Please close the back of an SC plug: this part seats the ferrule's spring and links the plug to the clasp behind it.

Sizes from x = 0 at the housing's rear face, X forward:
- Housing socket: round, 4.32 diameter at its floor and 4.42 at its mouth, 5.15 deep. From x = 2.2 to 4.0 it opens into a window 5.2 wide; the jaws behind that can spring open.
- Spring: 3.4 outside, seated at x = 2.0. It presses with up to 12 N. The ferrule holder's 2.3 mm tail must also stop at x = 2.0.
- A guide tube of 1.7 diameter, with the fibre in it, passes through to the rear.
- Clasp: a wall 1.3 thick, from x = -0.05, with a 3.3 round opening; behind it 4.3 of height is free.

Straight pull is 22 N, 44 N if one plug takes it all. We need 400,000 a year.

Between a 3.4 mm spring and a 4.32 mm socket there is under half a millimetre a side for play and wall together. I give the spring a 3.6 mm pocket and the body a 4.3 mm outside, which leaves a wall of 0.35 mm. That points to metal, and as every feature is round, to turning.

Free-cutting brass, C360, comes off the bar in one chucking. The collar is 5.1 mm across, with a ramp in front to open the jaws and a square face at x = 2.2 to hold behind them. The pocket's floor at x = 2.0 seats the spring and stops the holder's tail.

The neck is 3.2 mm outside with a 2.0 mm bore. The weakest section is the pocket's wall just behind the collar, 4.3 mm², where 44 N of pull and the spring's 12 N make about 13 N/mm². A 4.2 mm flange behind it bears on the clasp's wall with 5.3 mm², or 8.3 N/mm² from the pull alone. Tumbling takes off the burrs before nickel plating.

The model, in CadQuery:

```python
"""SC rear body."""

import cadquery as cq

running = 0.1
neck_l = 1.4
flange = 4.2
flange_l = 1.1
sc_recess_depth = 5.3
inner_l = 16.5
inner_wall = 0.8
holder_flange_l = 2.8
sc_fitted = 5.6
rear_d, rear_l, rear_pocket, rear_barb_d, rear_barb_l, rear_catch = 4.3, 5.0, 3.6, 5.1, 1.2, 2.2
rear_neck_d, rear_bore = 3.2, 2.0
holder_x = -sc_recess_depth - inner_wall
sc_spring_seat = holder_x - holder_flange_l - sc_fitted


def section(*corners):
    """Half section of a round piece about X, from its (x, diameter) corners."""
    return cq.Workplane("XY").polyline([(x, d / 2) for x, d in corners]).close()


def rear_body_outline():
    """(x, diameter) along the outside; x = 0 at the inner housing's rear."""
    return [(rear_l, rear_d), (rear_catch + rear_barb_l, rear_d), (rear_catch + 2 * running, rear_barb_d), (rear_catch, rear_barb_d), (rear_catch, rear_d),
            (0, rear_d), (0, rear_neck_d), (-neck_l, rear_neck_d), (-neck_l, flange), (-neck_l - flange_l, flange)]


seat, end = sc_spring_seat + inner_l, -neck_l - flange_l
body = section(
    *rear_body_outline(), (end, rear_bore), (seat, rear_bore), (seat, rear_pocket), (rear_l, rear_pocket)
).revolve(360, (0, 0, 0), (1, 0, 0))

result = body
```
